Please design the catcher for screws, chips and rag that a floor robot sucks up. It sits just ahead of the suction pipe's mouth, and below it, in the dirty-water tank, and comes out with the tank's lid when someone empties it.

Datum: centre of the pipe's mouth, x in the direction of flow, z up, in mm.
- Pipe: 32 outside, 29 bore, level.
- Underside of the stainless lid, which carries the piece: z 26.
- Opening under the lid: x 6 to 206, y ±160.
- A cross wall stands at x 78. Its notch is 170 wide and its floor is at z −88.
- Water: the robot's pump lays 3 L/min on the floor. The tank is built for 800 N of dirty water, which stands at about z −19.

Hold back anything over 6 mm, up to 2 kg wet. Water must run off faster than it arrives, even with half the floor covered. The lid is lifted straight up. Make 300 a year.

It has to rise past the pipe, so nothing may reach under the mouth. The rear wall stands at x 10 and is only 50 mm high: its top is 8 mm below the pipe, and the jet shoots over it. The front wall, 80 mm high, faces the lower two thirds of the jet; whether chips fly over it is to be tested.

The basket holds back what floats only while the water stays below the rear wall's top, at z −24. With 800 N in the tank the water stands 5 mm above it, and chips drift out. That wall can't grow into the jet, so the tank's designer is asked to set the full signal to z −44, 20 mm below the wall's top. The tank then takes about 72 L instead of 82.

The two sides are 100 mm high, reach the lid and are welded to it. At 140 mm wide the basket clears the notch by 15 mm at each side and by 14 mm below.

Nine slots of 84 x 5 mm in the floor give about 3,700 mm². With half of them clogged, water 10 mm deep still runs off at 0.6 x 1,850 mm² x 0.44 m/s, about 29 L/min, against the 3 L/min that arrive. The walls stop 3 mm short of each other at the corners, which drains too and saves four welds.

All of it is one cross-shaped blank of 1.52 mm 304, laser-cut and bent up four times, which withstands detergent.

The model, in FreeCAD:

```python
"""Basket. Hangs from the lid, ahead of the suction pipe's mouth; its rear wall is low.

The origin is the centre of its underside, at x 70, z -74 from the centre of the pipe's mouth."""

import FreeCAD as App
import Part
from FreeCAD import Vector

SHEET = 1.52
BEND_R = {SHEET: 2}
BASKET = (120, 140, 100)


def oval(at, length, width):
    x, y = at
    r = width / 2
    s = length / 2 - r
    return Part.Face(Part.Wire([
        Part.LineSegment(Vector(x - s, y - r, 0), Vector(x + s, y - r, 0)).toShape(),
        Part.Arc(Vector(x + s, y - r, 0), Vector(x + s + r, y, 0), Vector(x + s, y + r, 0)).toShape(),
        Part.LineSegment(Vector(x + s, y + r, 0), Vector(x - s, y + r, 0)).toShape(),
        Part.Arc(Vector(x - s, y + r, 0), Vector(x - s - r, y, 0), Vector(x - s, y - r, 0)).toShape(),
    ]))


def bent(path, t):
    """The section of a bent sheet: one face follows the path, and the metal lies to its left.

    Every bend is a square turn to the left."""
    ways = [(b - a).normalize() for a, b in zip(path, path[1:])]
    inner, outer = BEND_R[t], BEND_R[t] + t
    first = path[0] + ways[1] * t
    last = path[-1] - ways[-2] * t

    def side(start, end, r):
        edges = []
        for a, b, corner in zip(ways, ways[1:], path[1:]):
            centre = corner + (b - a) * outer
            bend = centre - b * r
            middle = centre + (a - b).normalize() * r
            edges.append(Part.LineSegment(start, bend).toShape())
            start = centre + a * r
            edges.append(Part.Arc(bend, middle, start).toShape())
        edges.append(Part.LineSegment(start, end).toShape())
        return edges

    near = side(path[0], path[-1], outer)
    far = side(first, last, inner)
    ends = [Part.LineSegment(path[-1], last).toShape(), Part.LineSegment(first, path[0]).toShape()]
    return Part.Face(Part.Wire(near + ends[:1] + far[::-1] + ends[1:]))


def channel(width, height, t):
    return bent([Vector(0, -width / 2, height), Vector(0, -width / 2, 0), Vector(0, width / 2, 0), Vector(0, width / 2, height)], t)


def extrude_both(face, way):
    return face.translated(way * -1).extrude(way * 2)


SEAM_R = BEND_R[SHEET] + SHEET

length, width, depth = BASKET
basket = extrude_both(channel(width, depth, SHEET), Vector(length / 2 - SEAM_R - 1, 0, 0))
ends = bent([Vector(-length / 2, 0, 50), Vector(-length / 2, 0, 0), Vector(length / 2, 0, 0), Vector(length / 2, 0, 80)], SHEET)
basket = basket.fuse(extrude_both(ends, Vector(0, width / 2 - SEAM_R - 1, 0))).removeSplitter()
for y in range(-48, 49, 12):
    basket = basket.cut(oval((0, y), length - 36, 5).extrude(Vector(0, 0, SHEET)))

result = basket
Part.show(result)
```
